We need a lid for the electronics bay of a small toy rover, 60,000 a year. Datum: centre of the bay's rim, x right as seen from the front, y aft, z up.

The rim is 62.8 x 20 mm outside, with 0.8 mm walls. Two 3 mm posts end flush with it at x ±29.2, y 0, for whatever fixing you choose. The board's top face is at z -5.4. Its rear tab, 8.6 mm wide about x 0, leaves through a notch in the rear wall and carries the power switch underneath. Pushing the switch must not lift it. Sockets and leads have notches too, open at the rim: in the rear wall at x 12 (11.5 mm wide), -11.9 (12.5 mm) and ±24.3 (4.8 mm), and in the front wall at x 0 (6.6 mm) and ±11 (4.8 mm).

Two lamps must be seen: a round 3 mm one in the centre, ending at z -0.25, and one of 2 x 5 mm (x, y) at x 17.1, ending at z 1.6. The motor drivers below need air. Propellers sweep at z 5, so stay below 3. Children will squeeze it. Keep it light.

The lid must locate itself, hold the board's tab down, show two lamps and let air through. I mould it in nylon, which takes a squeeze without cracking.

It is a 0.8 mm plate on a shallow skirt, 1.6 mm high in all, well below the propellers. Six tongues reach 0.5 mm into the bay. Four of them stand 0.05 mm from the front and rear walls, so two screws at the posts are enough to keep the lid in place; the rear two at x ±11.5 hang in notches and locate nothing. Above the rim the tongues are joined to the skirt: a gap of 0.05 mm there would be a slit 0.8 mm deep, and no mould can form it. The screws go in from above. Their heads sink 0.8 mm into the top, and solid pads under them carry the clamping force to the posts.

Two square posts, 6.2 mm long, reach down to the board at x ±3.6, over the switch tab. Alone they wouldn't stop it lifting when the switch is pushed: with the lid held only at the two end screws, 58.4 mm apart, 2 N under its middle would bow it up by 0.8 mm even with rigid ends (I = 1.7 mm⁴, moist nylon at 1.5 GPa). So an ear, 1.6 mm thick and 4.2 mm wide, runs aft over the tab to a third screw behind it, at x -5, y 19. I ask the bay's designer for a 3 mm post under that screw, flush with the rim and with the same pilot hole as the other two; without it the ear holds nothing. Beside the tab, the post would block a plug's way into its notch. The ear has a square post of its own down to the tab's end, at x -3.6, y 15.9: the third screw takes 84% of the push there (15.9 / 19), and the middle of the lid only the rest. 2 N then lifts the tab's end by about 0.13 mm: 0.08 mm from the lid, even if its ends are hinged and it is four times as soft (4 × 0.8 × 0.16 × 3.1 / 19), and about 0.05 mm from the bending of the ear and its root.

The centre lamp shines through a 3.6 mm hole. The other stands flush in a slot of 3.6 x 11 mm, and a matching slot on the left is a vent. Rows of small holes and slits add air and save a little mass.

The model, in CadQuery:

```python
"""Deck: the lid of the bay. The rim, z 0 in the brief, lies at z 32.4 here; x and y are the same."""

import cadquery as cq

WALL = 0.8  # nylon
DRAFT = 0.6  # degrees
CLEAR_D = 1.35
HEAD_RECESS_D = 2.5
SWIVEL_X = 32.2
CASE_FLOOR = -0.8
BAY_Y = 10
BAY_TOP = 32.4
SIDE_X = SWIVEL_X + CASE_FLOOR  # half the length of the bay's rim
DECK_SCREW_X = 29.2
DECK_TOP, DECK_SEAT = 34, 33.2
DECK_SLOT_X, DECK_SLOT_W, DECK_SLOT_L = 17.1, 3.6, 11
DECK_HOLES_X, DECK_HOLE_Y, DECK_HOLE_W, DECK_HOLE_L = (21.3, 25.4), 4.5, 2.7, 4.2
DECK_SLITS_X, DECK_SLIT_Y, DECK_SLIT_L = (4.3, 8.6, 12.9), 6.2, 1.5
TONGUE_X, TONGUE_W, TONGUE_Z = 11.5, 4.0, 31.9
DECK_EAR_X, DECK_EAR_Y, DECK_EAR_W = -5, 19, 4.2  # the third screw, and the width of the ear that runs to it
BOARD_Z = 26.2
BOARD_T = 0.8
BOARD_TOP = BOARD_Z + BOARD_T
SWITCH_TAB_W, SWITCH_TAB_Y = 8.6, 16.6
SIDES = (1, -1)

under = DECK_TOP - WALL
deck = (
    cq.Workplane("XY", origin=(0, 0, BAY_TOP))
    .rect(2 * SIDE_X - 0.1, 2 * BAY_Y)
    .extrude(DECK_TOP - BAY_TOP)
    .edges("|Z")
    .fillet(0.8)
    .faces(">Z")
    .edges()
    .fillet(0.4)
    # ear over the switch tab; it starts inside the lid's edge
    .pushPoints([(DECK_EAR_X, (DECK_EAR_Y + BAY_Y - 2) / 2)])
    .slot2D(DECK_EAR_Y - BAY_Y + 2 + DECK_EAR_W, DECK_EAR_W, 90)
    .extrude(DECK_TOP - BAY_TOP)
)

pocket = (
    cq.Workplane("XY", origin=(0, 0, BAY_TOP))
    .rect(2 * (SIDE_X - WALL), 2 * (BAY_Y - WALL))
    .extrude(under - BAY_TOP)
    .rarray(2 * TONGUE_X, 2 * BAY_Y, 2, 2)  # notches in the skirt
    .rect(TONGUE_W, 3)
    .extrude(under - BAY_TOP)
    .pushPoints([(s * DECK_SCREW_X, 0) for s in SIDES])
    .circle(2.1)
    .cutThruAll()
)

deck = (
    deck.cut(pocket)
    .copyWorkplane(cq.Workplane("XY", origin=(0, 0, under)))
    # tongues that locate it in the bay
    .rarray(2 * TONGUE_X, 2 * (BAY_Y - 1.5 * WALL - 0.05), 2, 2)
    .rect(TONGUE_W + 2, WALL)
    .pushPoints([(s * (SIDE_X - 3), BAY_Y - 1.5 * WALL - 0.05) for s in SIDES])
    .rect(2, WALL)
    .extrude(TONGUE_Z - under)
    # joins the tongues to the skirt, down to the rim
    .rarray(2 * TONGUE_X, 2 * (BAY_Y - WALL), 2, 2)
    .rect(TONGUE_W + 2, 0.2)
    .pushPoints([(s * (SIDE_X - 3), BAY_Y - WALL) for s in SIDES])
    .rect(2, 0.2)
    .extrude(BAY_TOP - under)
    # posts down to the board at the switch
    .pushPoints(
        [(s * (SWITCH_TAB_W / 2 - 0.7), BAY_Y - 0.7) for s in SIDES]
        + [(0.7 - SWITCH_TAB_W / 2, SWITCH_TAB_Y - 0.7)]  # the last one is the ear's
    )
    .rect(1.3, 1.3)
    .extrude(BOARD_TOP - under, taper=DRAFT)
)

holes = (
    cq.Workplane("XY", origin=(0, 0, under))
    .pushPoints([(s * x, t * DECK_HOLE_Y) for x in DECK_HOLES_X for s in SIDES for t in SIDES])
    .rect(DECK_HOLE_W, DECK_HOLE_L)
    .extrude(WALL)
    .edges("|Z")
    .fillet(0.6)
)
slots = (
    cq.Workplane("XY", origin=(0, 0, under))
    .pushPoints([(s * DECK_SLOT_X, 0) for s in SIDES])  # the right one takes the warning lamp
    .rect(DECK_SLOT_W, DECK_SLOT_L)
    .extrude(WALL)
    .edges("|Z")
    .fillet(0.8)
)

deck = (
    deck.copyWorkplane(cq.Workplane("XY", origin=(0, 0, DECK_TOP)))
    .pushPoints([(0, 0)])
    .circle(1.8)  # over the lamp
    .pushPoints([(s * x, t * DECK_SLIT_Y) for x in DECK_SLITS_X for s in SIDES for t in SIDES])
    .slot2D(DECK_HOLE_W, DECK_SLIT_L)
    .pushPoints([(s * sum(DECK_SLITS_X[1:]) / 2, 0) for s in SIDES])
    .slot2D(4.4, DECK_SLIT_L)
    .cutBlind(-WALL)
    .cut(holes)
    .cut(slots)
    .pushPoints([(s * DECK_SCREW_X, 0) for s in SIDES] + [(DECK_EAR_X, DECK_EAR_Y)])
    .cboreHole(CLEAR_D, HEAD_RECESS_D + 0.2, DECK_TOP - DECK_SEAT, 3)
)

result = deck
```
